Design the fixed piece on which a 250 mm drive wheel turns. Distances run from the tyre's mid-plane, positive toward the motor.

It mounts on a leg face at −44 with a 50 mm pilot hole and M8 threads at (±59, 30), (±59, 3) and (±57, −24) from the axle. An 8 mm dowel stands in that face at (36, −32), to the right as seen from the motor. Leg and wheel share one oil bath, which drains through this piece under the axle. An 8 mm oil way opens in the leg face at (0, −39), and O-ring grooves 60 mm across surround the pilot hole and the parallel shaft. Two 80 × 110 × 20 mm tapered bearings have their inner rings' back faces at −1 and 43. A motor flange screws to the end at 48, with six M8 screws on a 56 mm circle. A drive shaft passes through, with a 35 × 10 mm bearing from −39, a 30 × 7 mm seal from −27 and a 22 mm sleeve beyond. A parallel shaft 65 mm above needs a 30 × 16 mm needle bearing from −43; its 31.4 mm pinion turns between −25.5 and −1. The wheel's seal runs on a sleeve 14.5 mm wide, which needs a 170 mm seat from −41.

The tyre takes 14.7 kN upward and 2.9 kN sideways. Floor clearance is 20 mm at least. Make 400 yearly.

Stress doesn't size this piece. At the foot of the collar the moment is 14.7 kN × 26 mm + 2.9 kN × 125 mm, about 0.75 kN m. On a 90 mm section with a 30 mm bore that makes 11 MPa. The neighbours set the diameters, and ductile iron, sand-cast and turned all over, is ample.

The collar is 90 mm because the pinion's tips come within 49.3 mm of the axle; that leaves 4.3 mm. The spindle is ground to 79.96 mm, so the bearings slide on. Its 36 mm bore passes the sleeve and leaves a 22 mm wall for six M8 threads in the end face.

The disc is 18 mm thick, enough for a needle bearing seat 17 mm deep. Its screw heads are sunk, so that the gear side stays clear. At 196 mm across, its rim hangs 27 mm over the floor. The 170 mm step behind it takes the seal's sleeve.

The model, in build123d:

```python
"""Hub carrier."""

import math
from collections import namedtuple
from build123d import *

Round = namedtuple("Round", "start outside inside edge bore_edge", defaults=((), 0.5, None))
Holes = namedtuple("Holes", "name kind size places depth through pitch edge", defaults=(False, None, 0))
Bearing = namedtuple("Bearing", "bore outside width")
Seal = namedtuple("Seal", "shaft outside width")
ORing = namedtuple("ORing", "bore cord")
PITCH = {3: 0.5, 4: 0.7, 5: 0.8, 6: 1, 8: 1.25, 10: 1.5}
CLEARANCE = {3: 3.4, 4: 4.5, 5: 5.5, 6: 6.6, 8: 9}
COUNTERBORE = {4: (7.5, 6), 5: (9.5, 5.5), 6: (11, 6.2), 8: (14, 8.5)}  # diameter, depth
SUNK_HEAD = 2.24  # ISO 10642 head over the screw's size
DRILL_POINT = 140
SLIP = 0.04  # comes off a spigot or a shaft that is pushed in by hand
LIGHT_PRESS = 0.03


def polar(radius, angle):
    return radius * math.cos(math.radians(angle)), radius * math.sin(math.radians(angle))


def circle_of(radius, count, first=0):
    return [polar(radius, first + 360 * k / count) for k in range(count)]


def mirrored(*points):
    return [(side * x, y) for x, y in points for side in (1, -1)]


def from_above(points, z):
    return [Pos(x, y, z) for x, y in points]


def from_below(points, z):
    return [Pos(x, y, z) * Rot(180, 0, 0) for x, y in points]


def from_side(angles, radius, z, inside=False):
    return [Rot(0, 0, angle) * Pos(radius, 0, z) * Rot(0, -90 if inside else 90, 0) for angle in angles]


CENTRE = [(0, 0)]
BALL_6003 = Bearing(17, 35, 10)
NEEDLE_NK22 = Bearing(22, 30, 16)
TAPER_32916 = Bearing(80, 110, 20)
WHEEL_SEAL = Seal(170, 190, 13)
SHAFT_SEAL = Seal(15, 30, 7)
SCREW_RING = ORing(10, 1.5)
SPINDLE_RING = ORing(70, 2)
SQUEEZE, GROOVE_W = 0.2, 3  # of O-rings; a face groove for a 2 mm cord is filled to 65 %


def gland(ring):
    return (1 - SQUEEZE) * ring.cord


def ring_groove(ring, places):
    return Holes("O-ring groove", "groove", ring.bore + ring.cord + GROOVE_W, places, gland(ring))


COUNTER_Y = 65
COUNTER_AT = [(0, COUNTER_Y)]
CASE_IN = -44
CARRIER_SCREWS, CARRIER_DOWEL, CARRIER_PILOT = mirrored((59, 30), (59, 3), (57, -24)), [(36, -32)], 50
OIL_WAY = [(0, -39)]
OIL_WAY_D = 8
DISC_D, DISC_FACE, COLLAR_D = 196, -26, 90
DISC_PAD_R, DISC_STEP, DISC_STEP_W, DISC_STEP_FROM, DISC_STEP_ARC = 77, 1, 50, 145, 250  # the disc's rim is set back from the pad that bears on the leg
CONE_X, HUB_SHOULDER = -1, 4
CUP_X = CONE_X + TAPER_32916.width
OUTER_CONE_X = CUP_X + HUB_SHOULDER + TAPER_32916.width
SHIM_T = 1
FLANGE_PILOT_L = 4
FLANGE_SCREWS = circle_of(28, 6)
SPINDLE_END = OUTER_CONE_X + SHIM_T + FLANGE_PILOT_L
INNER_BEARING_X, SHAFT_SEAL_X, NEEDLE_X = -39, -27, -43
CARRIER = Round(CASE_IN - 4, [(CARRIER_PILOT - SLIP, CASE_IN), (DISC_D, CASE_IN + 3), (WHEEL_SEAL.shaft, DISC_FACE), (COLLAR_D, CONE_X), (TAPER_32916.bore - SLIP, SPINDLE_END)],
                [(BALL_6003.outside, INNER_BEARING_X + BALL_6003.width), (26, SHAFT_SEAL_X), (SHAFT_SEAL.outside, SHAFT_SEAL_X + SHAFT_SEAL.width), (36, SPINDLE_END)])
CARRIER_HOLES = Holes("screw holes", "counterbored", 8, from_above(CARRIER_SCREWS, DISC_FACE), DISC_FACE - CASE_IN, True)
FLANGE_THREADS = Holes("flange threads", "tapped", 8, from_above(FLANGE_SCREWS, SPINDLE_END), 14.5)
SPINDLE_GROOVE = ring_groove(SPINDLE_RING, from_above(CENTRE, SPINDLE_END))
DRAIN_THREAD = Holes("drain thread", "tapped", 12, from_below([(0, -68)], CASE_IN), DISC_FACE - CASE_IN, True, 1.5)
OIL_OUTLET_X = -20.5
OIL_OUTLET = Holes("oil outlet", "drilled", 6, from_side([-90], COLLAR_D / 2, OIL_OUTLET_X), COLLAR_D / 2 + OIL_WAY[0][1], True)
SCREW_RING_SEATS = Holes("O-ring seats", "pocket", SCREW_RING.bore + 2 * SCREW_RING.cord + 0.5, from_below(CARRIER_SCREWS + OIL_WAY, CASE_IN), gland(SCREW_RING))
CARRIER_BACK_HOLES = [
    Holes("journal way", "pocket", 27, from_below(COUNTER_AT, CASE_IN), DISC_FACE - CASE_IN + 0.5),
    Holes("needle bearing seat", "seat", NEEDLE_NK22.outside - LIGHT_PRESS, from_below(COUNTER_AT, CASE_IN), NEEDLE_X + NEEDLE_NK22.width - CASE_IN),
    Holes("dowel hole", "reamed", 8, from_below(CARRIER_DOWEL, CASE_IN), 10),
    Holes("oil way", "pocket", OIL_WAY_D, from_below(OIL_WAY, CASE_IN), OIL_OUTLET_X + OIL_WAY_D / 2 - CASE_IN), DRAIN_THREAD, SCREW_RING_SEATS]


def corners(body):
    """The half section of a stepped round body as (radius, z), with its outer edges chamfered."""
    def side(steps):
        starts = [body.start, *(z for _, z in steps)]
        return [(d / 2, z) for (d, end), start in zip(steps, starts) for z in (start, end)]

    outside = side(body.outside)
    loop = outside + side(body.inside or [(0, body.outside[-1][1])])[::-1]
    points = []
    for a, b, c in zip(loop[-1:] + loop, loop, loop[1:] + loop[:1]):
        before, after = math.dist(a, b), math.dist(b, c)
        size = min(body.edge if b in outside else body.bore_edge or body.edge, 0.45 * before, 0.45 * after)
        if b[0] and size >= 0.2 and (b[0] - a[0]) * (c[1] - b[1]) > (b[1] - a[1]) * (c[0] - b[0]):
            points += [tuple(q + (p - q) * size / length for p, q in zip(other, b)) for other, length in ((a, before), (c, after))]
        elif before:
            points.append(b)
    return points


def half_section(points):
    """A sketch to revolve about z, from a Round or from (radius, z) points."""
    with BuildSketch(Plane.XZ) as sketch:
        with BuildLine():
            Polyline(*(corners(points) if isinstance(points, Round) else points), close=True)
        make_face()
    return sketch.sketch


def core_size(holes):
    """Diameter and depth of the drill that goes before a tap or a reamer."""
    if holes.kind == "tapped":
        pitch = holes.pitch or PITCH[holes.size]
        return round(holes.size - pitch + 0.001, 1), holes.depth + 2 * pitch
    return holes.size - 0.2, holes.depth + 1


def bores(*sets):
    """The solids that sets of holes take out of a piece."""
    solids = []
    for holes in sets:
        r, bottom = (CLEARANCE[holes.size] if holes.kind in ("clear", "counterbored", "countersunk") else holes.size) / 2, -holes.depth - 0.5 * holes.through
        mouth = [(r, 0)]
        if holes.kind == "counterbored":
            head_d, head_h = COUNTERBORE[holes.size]
            mouth = [(head_d / 2, 0), (head_d / 2, -head_h), (r, -head_h)]
        elif holes.kind == "countersunk":
            head_r = SUNK_HEAD * holes.size / 2
            mouth = [(head_r, 0), (r, r - head_r)]
        elif holes.kind in ("seat", "reamed"):
            mouth = [(r + 0.3, 0), (r, -0.3)]
        if holes.edge:
            mouth[:1] = [(mouth[0][0] + holes.edge, 0), (mouth[0][0], -holes.edge)]
        floor = [(r, bottom), (0, bottom)]
        if holes.kind in ("tapped", "reamed") and not holes.through:
            core, deep = core_size(holes)
            floor = [(r, bottom), (core / 2, bottom), (core / 2, -deep), (0, -deep - core / 2 / math.tan(math.radians(DRILL_POINT / 2)))]
        inner = r - GROOVE_W if holes.kind == "groove" else 0
        with BuildPart() as tool:
            revolve(half_section([(inner, 0.5), (mouth[0][0], 0.5), *mouth, *floor[:-1], (inner, floor[-1][1])]), Axis.Z)
        solids += [place * tool.part for place in holes.places]
    return solids


def turned(body, *holes):
    """A piece that is turned and then drilled."""
    with BuildPart() as piece:
        revolve(half_section(body), Axis.Z)
        for one in holes:
            add(bores(one), mode=Mode.SUBTRACT)
    return piece.part


def disc_step():
    with BuildSketch() as sketch:
        with BuildLine(mode=Mode.PRIVATE):
            way = CenterArc((0, 0), DISC_PAD_R + DISC_STEP_W / 2, DISC_STEP_FROM, DISC_STEP_ARC)
        SlotArc(way, DISC_STEP_W)
    return sketch.sketch


with BuildPart() as carrier:
    add(turned(CARRIER, CARRIER_HOLES, FLANGE_THREADS, SPINDLE_GROOVE, *CARRIER_BACK_HOLES, OIL_OUTLET))
    extrude(Pos(0, 0, CASE_IN) * disc_step(), DISC_STEP, dir=(0, 0, 1), mode=Mode.SUBTRACT)

result = carrier.part
```
